Background: a toggle latch at each end of a drone's lid pulls it down. The latch's wire bail needs something on the lid to pull on.

The datum is the point midway between two M4 screws, 26 apart, on the lid's outer face. The face falls 8° toward the latch.

- Bail: 4 mm wire. Its axis lies 42.5 mm outward and 10.4 mm below the datum when shut.
- Clear width between the bail's spring coils: 30 mm.
- Pull: 400 N, outward and 14° downward.
- The pull depends on 3 mm of spring stretch, so the hook must be adjustable along the pull by at least 1 mm each way.
- Beyond the lid the hook drops into a recess 56 mm wide. It starts 18 mm outward, and its floor is 31 mm below the datum.
- Outdoors. 200 a year.

One bent strip reaches the bail: out past the lid's edge, down, out again, and up into a lip that leans back over the wire. The bends have a 2.5 inside radius, so the 4 mm wire beds into the last one.

The tip is 24 wide, to pass between the spring coils. The foot is 44 wide, to spread the load over the screws.

Strip 1.5 thick is enough if it is hard. The pull passes about 7 mm from the lower run, so 400 N x 7 mm over 9 mm³ gives 310 MPa. Soft 420 yields not far above that, so the hook is hardened.

It is laser-cut and bent three times while soft, lip first, then hardened and painted.

Slots of 7.5 x 4.5 let it slide 3 mm in all, which sets the springs' stretch.

The part in build123d (millimetres):

```python
"""Lid hook. Hardened; its slots set the stretch of the latch's springs to 3, which the bending of the drone's body changes by 0.25 at most.

The origin is the brief's datum, but the axes are tilted with the lid: y runs outward along its face, which falls 8°, and z stands square to that face.
Only the places of lid and latch, HOOK_LIP and HOOK_KNEE are in level axes, from the middle of the drone's body.
"""

import math
from build123d import *

CLEAR = {3: 3.4, 4: 4.5, 5: 5.5, 6: 6.6, 8: 9}


def polar(radius, angle):
    return radius * math.cos(math.radians(angle)), radius * math.sin(math.radians(angle))


LID_Y = 535
LID_FLAT_Y = 230
LID_TOP = 129
LID_END = 106
RECESS_Z = 77
LATCH_Y = 599
BAIL_PIVOT = (11, 9)
BAIL_L = 49
BAIL_RISE = 14
BAIL_R = 2
HOOK_Y, HOOK_T, HOOK_SCREW_X, HOOK_W, HOOK_TIP_W = 520, 1.5, 13, 44, 24


def lid_h(y):
    return LID_TOP - (LID_TOP - LID_END) * (max(abs(y) - LID_FLAT_Y, 0) / (LID_Y - LID_FLAT_Y)) ** 2


def slope(height, y):
    return math.degrees(math.atan(height(y + 0.5) - height(y - 0.5)))


def bent_strip(start, heading, steps, t, width):
    """A bent strip in the yz plane. It follows its underside: straights (length) and bends (angle, inside radius; positive upward)."""
    under, over, at = [], [], Vector(start)
    for step in steps:
        normal = Vector(polar(1, heading + 90))
        if isinstance(step, tuple):
            angle, inside = step
            reach = inside + t if angle > 0 else -inside
            centre = at + normal * reach
            for edges, r in ((under, reach), (over, reach - t)):
                edges.append(Edge.make_three_point_arc(*[centre - Vector(polar(r, heading + 90 + angle * k / 2)) for k in range(3)]))
            at, heading = under[-1] @ 1, heading + angle
        else:
            end = at + Vector(polar(step, heading))
            under.append(Edge.make_line(at, end))
            over.append(Edge.make_line(at + normal * t, end + normal * t))
            at = end
    ends = [Edge.make_line(under[0] @ 0, over[0] @ 0), Edge.make_line(under[-1] @ 1, over[-1] @ 1)]
    with BuildPart() as strip:
        extrude(Plane.YZ * Face(Wire(under + over + ends)), width / 2, both=True)
    return strip.part


HOOK_TAIL, HOOK_HEAD, HOOK_NOSE, HOOK_CORNER, HOOK_BEND, HOOK_SLOT = 12, 15, 20, 6, 2.5, 7.5
HOOK_LIP = Vector(LATCH_Y, RECESS_Z) + Vector(BAIL_PIVOT) + Vector(polar(BAIL_L + HOOK_BEND - BAIL_R, 180 - BAIL_RISE))  # y and z of the last bend's centre
HOOK_KNEE = Vector(HOOK_Y, lid_h(HOOK_Y)) + Vector(HOOK_NOSE, -HOOK_BEND).rotate(Axis.Z, slope(lid_h, HOOK_Y))  # centre of the first bend
HOOK_STEPS = [HOOK_TAIL + HOOK_NOSE, (-90 - slope(lid_h, HOOK_Y), HOOK_BEND), HOOK_KNEE.Y - HOOK_LIP.Y, (90, HOOK_BEND),
              HOOK_LIP.X - HOOK_KNEE.X - 2 * HOOK_BEND - HOOK_T, (90 + BAIL_RISE, HOOK_BEND), 5]

with BuildPart() as hook:
    add(bent_strip((-HOOK_TAIL, 0), 0, HOOK_STEPS, HOOK_T, HOOK_TIP_W))
    with BuildSketch():
        with Locations((0, (HOOK_HEAD - HOOK_TAIL) / 2)):
            RectangleRounded(HOOK_W, HOOK_HEAD + HOOK_TAIL, HOOK_CORNER)
    extrude(amount=HOOK_T)
    with BuildSketch():
        with GridLocations(2 * HOOK_SCREW_X, 0, 2, 1):
            SlotOverall(HOOK_SLOT, CLEAR[4], rotation=90)
    extrude(amount=HOOK_T, mode=Mode.SUBTRACT)

result = hook.part
```
